The belly lid of a toy quadcopter is opened for every charge, by tool only, and its screw must never come loose. Datum: aircraft centre, outer face z = 0, z inward, +y rear. Sizes in mm.

- Opening: y -19.6 to 24.8, 24.6 wide, rear corner radius 2.8. Side and rear rims at z 1; bay walls inside at x ±11.6.
- Front: a ledge 0.7 thick ends at y -19.6 and runs 1.4 forward.
- Screw at (0, 20): M1.6, 7 long under a 2.7 x 1.2 head, neck 1.1; its tip ends at z 10. A washer, 3 x 0.4, holds the neck.
- Frame post there: 5 across, end face at z 4.5.
- Cell: underside at z 2.4, x ±10, y ±16.5. A glued pad, 14 x 22, presses it.
- The bay needs air.
- In a 1 m fall the 7.5 g cell brings 0.07 J.
- 200,000 a year.

One screw is quick to undo, so the front is held by a tongue, 10 mm wide, that slides 1.1 mm over the ledge. I mould the door in ABS: it is stiffer than polypropylene and the pad's adhesive holds on it.

The plate is 1 mm thick. Two ribs, 36 mm long and 1.7 mm high, stiffen it against the pad and guide it between the bay's walls with about 0.2 mm of play a side.

With its tip at z = 10 mm, a 7 mm screw puts the head's seat at z = 3 mm. So a cup rises round it with a recess 3.3 mm wide and 3 mm deep, and the head lies 1.8 mm below the surface. The cup ends at 4.5 mm, against the frame's post, so tightening does not bow the lid. A pocket in its end, 2.95 mm across, grips the 3 mm washer that retains the screw. Four slots, 5 x 1.2 mm, let air in beside the cup.

The model, in CadQuery:

```python
"""Battery door. Lid of the cell bay: a tongue at the front, a screw cup and vents at the rear."""

import math
import cadquery as cq

SEAM = 22.4
WALL = 0.7
DRAFT = 1
BELLY_W = 25
BELLY_REAR = 25
BELLY_BOTTOM = 9.9
BELLY_R = 3
LEDGE_END = -19.6  # the door's tongue lies on this ledge
RECESS_D = 3.3
DOOR_T, DOOR_GAP, DOOR_SCREW, DOOR_CUP_H, DOOR_RECESS, TONGUE_W, TONGUE_L, TONGUE_T = 1, 0.1, (0, 20), 4.5, 3, 10, 1.2, 0.9
DOOR_RIB, DOOR_RIB_Y = (1, 36, 1.7), 1
DOOR_TOP = BELLY_BOTTOM + DOOR_T
VENT_XS, VENT_Y, VENT_SIZE = (-8, -5.5, 5.5, 8), 19.5, (5, 1.2)
CAPTIVE_CLEAR = 1.9
WASHER_D = 3
WASHER_T = 0.4
WASHER_SUNK = 0.1
WASHER_PRESS = 0.05
BASE = (True, True, False)


def tan(angle):
    return math.tan(math.radians(angle))


shrink = (SEAM - DOOR_TOP) * tan(DRAFT)
front, rear, width = LEDGE_END + DOOR_GAP, BELLY_REAR - shrink, BELLY_W - 2 * shrink
ledge = WALL + DOOR_GAP
tongue = (
    cq.Workplane("YZ")
    .polyline([(front - TONGUE_L + 0.4, ledge), (front - TONGUE_L, ledge + 0.2), (front - TONGUE_L, ledge + TONGUE_T),
               (front + 0.7, ledge + TONGUE_T), (front + 1.3, ledge)])
    .close()
    .extrude(TONGUE_W / 2, both=True)
)
door = (
    cq.Workplane("XY", origin=(0, (front + rear) / 2, 0))
    .box(width, rear - front, DOOR_T, centered=BASE)
    .edges("|Z").edges(">Y").fillet(BELLY_R - shrink)
    .faces("<Z").edges("not <Y").fillet(DOOR_T / 2)
    .union(tongue)
)

rib_x = width / 2 - WALL - 0.2 - DOOR_RIB[0] / 2
ribs = (  # ribs stiffen it and guide it between the bay's walls
    cq.Workplane("XY", origin=(0, DOOR_RIB_Y, DOOR_T))
    .pushPoints([(-rib_x, 0), (rib_x, 0)])
    .box(*DOOR_RIB, centered=BASE)
)
cup = cq.Workplane("XY", origin=(*DOOR_SCREW, 0)).circle(RECESS_D / 2 + DOOR_T).extrude(DOOR_CUP_H, taper=DRAFT)
recess = cq.Workplane("XY", origin=(*DOOR_SCREW, 0)).circle(RECESS_D / 2).extrude(DOOR_RECESS)
vents = (
    cq.Workplane("XY")
    .pushPoints([(x, VENT_Y) for x in VENT_XS])
    .slot2D(*VENT_SIZE, angle=90)
    .extrude(DOOR_T)
)

result = (
    door.union(ribs)
    .union(cup)
    .cut(recess)
    .copyWorkplane(cq.Workplane("XY", origin=(*DOOR_SCREW, DOOR_CUP_H)))
    .cboreHole(CAPTIVE_CLEAR, WASHER_D - WASHER_PRESS, WASHER_T + WASHER_SUNK)
    .cut(vents)
)
```
